- Forms the back of a knee-high air compression stocking, from cuff to heel, between two side panels that don't stretch.
- Datum: the floor near the back of the heel, x toward the toes, z up. The back of the leg runs through (x, z) = (−40, 396) at the cuff, (−40, 326), (−22, 220), (−8, 156), (−5, 56) and (−7, 26).
- The panels leave a gap of about 45 mm at calf and ankle, and about 50 mm at the heel. They lie on top and are stitched 7 mm inside their edges. They start about 20 mm below the cuff.
- Under each panel, and on up to the cuff, runs a stocking side of 0.5 mm knit. It reaches 7 mm under the strip's long edge and is flatlocked to it.
- A separate sole starts behind the heel at about (−3, 14).
- Hoop load at the fullest part of the calf: 0.43 N per mm of height at work, 0.56 N/mm at the relief setting. The strip must stretch as the leg swells, yet stop the chambers from ballooning.
- With the pump off and the zip shut, the stocking still presses on the leg with 0.001 N/mm² (7.5 mmHg).
- Worn on the skin, hand washed.
- 20 a year.

The side panels can't give, so this strip has to. I choose a 0.5 mm short-stretch knit that gives 50 per cent at 0.5 N/mm and then stops. At the working load of 0.43 N/mm it has stretched by about 43 per cent, and near the relief setting it reaches its stop.

The strip reaches 14 mm under each panel: 7 mm to the needle and 7 mm beyond it, so that the stitches don't pull out of the cut edge. The outer 7 mm also lap the stocking side. With the gap that makes it about 75 mm wide as worn.

A strip cut to that worn width would lie slack with the pump off. The resting pressure takes 0.001 × 64 = 0.064 N/mm at the calf, where the knit gives 6 per cent, and 0.042 N/mm at the ankle, where it gives 4. About 100 mm of knit can stretch round the calf and 80 mm round the ankle, the front's share included, and this strip is taken in for all of it. So its pattern is narrowed between the laps by about 7 mm at the cuff, 6 at the calf, 3 at the ankle and 4 to 5 at the heel. The laps keep their 14 mm. I ask the sole's designer to take in its heel end by as much, so that the two match at their seam.

The model shows the strip as cut, laid unstretched on the form of the leg. Each long edge therefore lies 2 to 4 mm short of its place under the panel. The strip is sewn in unstretched, with its full laps, and the leg draws it out to that place when the stocking is put on.

It is one piece from cuff to heel, cut flat and eased over a form of the leg. At its lower end it dips by its own thickness and passes about 7 mm under the sole. The flatlock seam there lies behind the heel, above the floor, and its curve shapes the heel.

The model, in build123d:

```python
"""Back strip. Runs down the calf. Behind the heel it passes under the sole and is flatlocked to it; the seam's curve shapes the heel"""

import functools
import math
from build123d import *

LAST = [
    (101, 410, -40, 396, -56, 56, -12, 0, 0, 2.1, 2.1),
    (100, 396, -40, 373, -57, 57, -12, 0, 0, 2.1, 2.1),
    (97, 336, -40, 326, -57, 58, -6, 0, 0, 2.2, 2.1),
    (94, 280, -35, 278, -54, 55, -2, 0, 0, 2.2, 2.1),
    (89, 222, -22, 220, -45, 46, -4, 0, 0, 2.2, 2.1),
    (85, 166, -8, 156, -36, 37, -6, 0, 0, 2.1, 2.0),
    (87, 140, -6, 122, -34, 34, -4, 0, 5, 2.0, 2.0),
    (93, 121, -4, 88, -35, 33, -1, 0, 10, 2.0, 2.0),
    (97, 106, -5, 56, -36, 33, 0, 0, 10, 2.0, 2.0),
    (103, 96, -7, 26, -36, 34, 0, 0, 5, 2.0, 2.3),
    (110, 90, 5, 6, -36, 35, 0, 0, -5, 2.0, 2.8),
    (120, 84, 38, 2, -34, 36, 0, 0, -20, 2.0, 3.6),
    (136, 76, 92, 3, -33, 42, 0, 8, -30, 1.9, 3.4),
    (164, 57, 142, 3, -38, 52, 0, 10, -35, 1.8, 3.4),
    (202, 37, 188, 2, -45, 57, 4, 10, -20, 2.2, 3.4),
    (226, 28, 220, 1.6, -45, 32, -12, -4, -15, 2.3, 3.2),
    (247, 22, 245, 2.5, -43, -1, -24, -22, -5, 2.3, 2.8),
    (259, 16, 258, 5, -39, -18, -28, -28, 0, 2.2, 2.2),
    (263, 10.6, 263, 10.4, -33, -26, -29, -29, 0, 2.0, 2.0),
]
CUFF = 0
HEEL = 9.5
TOE_EDGE = 14
INNER, OUTER = 1, -1
FRONT_EDGE = {INNER: [62, 61, 55, 54, 51, 43, 38, 33, 27, 22, 20, 18, 17, 17, 20],
              OUTER: [8, 7, 1, -3, -2, 8, 16, 19, 20, 20, 20, 20, 19, 14, 15]}
BACK_EDGE = {INNER: [160, 160, 160, 160, 160, 161, 164, 165, 164, 155, 138, 129, 126, 126, 125],
             OUTER: [156, 156, 155, 151, 141, 129, 126, 128, 131, 132, 130, 125, 121, 120, 120]}
STITCH_IN = 7
ALLOWANCE, TOE_LAP = 7, 0.2  # cloth beyond the needle and lap of the stocking's flatlock seams: along the leg in mm, at the toe cap in rows
HEEL_LAP = 0.3
SEAM_LAP = STITCH_IN + ALLOWANCE  # by so much the strips and the sole reach under the panels
KNIT = 0.5
KNIT_GIVE, KNIT_LOAD = 0.5, 0.5  # the knit gives by this share under this hoop load in N/mm, and then stops
REST_PRESSURE = 0.001  # N/mm2, with the pump off and the zip shut
ZIP_TAPE = 26  # the front's knit can't stretch where the zip's tape backs it


def blend(values, row):
    """The value between two rows, on a smooth curve through all of them."""
    k = max(0, min(int(row), len(values) - 2))
    t, b, c = row - k, values[k], values[k + 1]
    a = values[k - 1] if k else 2 * b - c
    d = values[k + 2] if k + 2 < len(values) else 2 * c - b
    return b + t * (c - a + t * (2 * a - 5 * b + 4 * c - d + t * (3 * (b - c) + d - a))) / 2


def ease(t):
    t = max(0, min(t, 1))
    return t * t * (3 - 2 * t)


def steps(a, b, count):
    return [a + (b - a) * k / count for k in range(count + 1)]


@functools.cache
def station(row):
    return [blend(column, row) for column in zip(*LAST)]


@functools.cache
def on_last(row, angle):
    xf, zf, xb, zb, inner, outer, yf, yb, widest, nf, nb = station(row)
    c, s = math.cos(math.radians(angle)), math.sin(math.radians(angle))
    n = (nf + nb + (nf - nb) * c) / 2
    r = (abs(c) ** n + abs(s) ** n) ** (-1 / n)
    c, s, middle = r * c, r * s, (inner + outer) / 2
    f = (1 + c + widest / 100 * (1 - c * c)) / 2
    y = middle - s * (outer - inner) / 2 + (1 - s * s) * (yb + (yf - yb) * f - middle)
    return Vector(xb + (xf - xb) * f, y, zb + (zf - zb) * f)


def downward(row, angle):
    return on_last(row + 0.1, angle) - on_last(row - 0.1, angle)


@functools.cache
def normal(row, angle):
    return (on_last(row, angle + 1) - on_last(row, angle - 1)).cross(downward(row, angle)).normalized()


@functools.cache
def outward(row, angle):
    """The step, within the row's section, that goes 1 mm off the last."""
    xf, zf, xb, zb = station(row)[:4]
    square, n = Vector(zf - zb, 0, xb - xf).normalized(), normal(row, angle)
    flat = n - square * n.dot(square)
    return flat / flat.dot(flat)


def above(row, angle, height):
    return on_last(row, angle) + outward(row, angle) * height


def aside(row, angle, mm):
    """The angle that lies so many millimetres further round."""
    for step in [mm / 4] * 4:
        angle += 2 * step / (on_last(row, angle + 1) - on_last(row, angle - 1)).length
    return angle


def arc(row, start, end):
    """The way round the last between two angles."""
    points = [on_last(row, angle) for angle in steps(start, end, 60)]
    return sum((b - a).length for a, b in zip(points, points[1:]))


def panel_edges(side, inset=0):
    """A panel's front and back edge at a row, moved inward by inset."""
    return lambda row: (aside(row, side * blend(FRONT_EDGE[side], row), side * inset), aside(row, side * blend(BACK_EDGE[side], row), -side * inset))


def seams(row, side):
    """The cut edges of the front and the back strip under one panel."""
    return panel_edges(side, SEAM_LAP)(row)


def patch(rows, edges, base, lift, count, fit=0.04):
    """A face over those rows and between the two angles edges(row). It lies lift above base, which is a height or a function of the place."""
    height = base if callable(base) else lambda row, angle: base
    return Face.make_surface_from_array_of_points([[above(row, a, height(row, a) + lift) for a in steps(*edges(row), count)] for row in rows], tol=fit, min_deg=3)


def layer(rows, edges, base, under, over, count, fit=0.04):
    """The cloth between two such faces, which keep within fit of their points."""
    inside, outside = (patch(rows, edges, base, lift, count, fit) for lift in (under, over))
    rim = [Face.make_surface_from_curves(a, b) for a, b in zip(inside.edges(), outside.edges())]
    return Solid(Shell([inside, outside, *rim])).fix()


def rows_of(first, last, each=6):
    return steps(first, last, round(each * (last - first)))


def rear_seam(row, side):
    """Where back strip and sole end on that side: under the panel, and beyond it on the toes' widest line."""
    angle = seams(min(row, TOE_EDGE), side)[1]
    return angle + (side * 90 - angle) * ease((row - TOE_EDGE) / 2)


def rear_edges(row):
    return rear_seam(row, INNER), 360 + rear_seam(row, OUTER)


def take_in(row):
    """By so much the strip is cut narrower than it lies, for the resting pressure. Its laps keep their width"""
    (inner_front, inner_back), (outer_front, outer_back) = (panel_edges(side, STITCH_IN)(row) for side in (INNER, OUTER))
    span = arc(row, outer_front, inner_front) - ZIP_TAPE + arc(row, inner_back, 360 + outer_back)
    strain = KNIT_GIVE * REST_PRESSURE * arc(row, 0, 360) / (2 * math.pi) / KNIT_LOAD
    return span * strain / (1 + strain)


def rear_edges_as_cut(row):
    """The strip's long edges as it is cut, laid unstretched on the last."""
    return [aside(row, angle, way * take_in(row) / 2) for angle, way in zip(rear_edges(row), (1, -1))]


def under_laps(row, angle):
    """The height of what passes under the sole's heel end, behind, or under the toe cap, in front."""
    def dip(edge, lap):
        return ease(1 + (row - edge) / lap) * ease(2 - (row - edge) / lap)

    behind = ease(abs(angle) / 30 - 2)
    return -KNIT * (dip(HEEL, HEEL_LAP) * behind + dip(TOE_EDGE, TOE_LAP) * (1 - behind))


BACK_ROWS = rows_of(CUFF, HEEL + HEEL_LAP, 8)

with BuildPart() as part:
    add(layer(BACK_ROWS, rear_edges_as_cut, under_laps, 0, KNIT, 20))

result = part.part
```
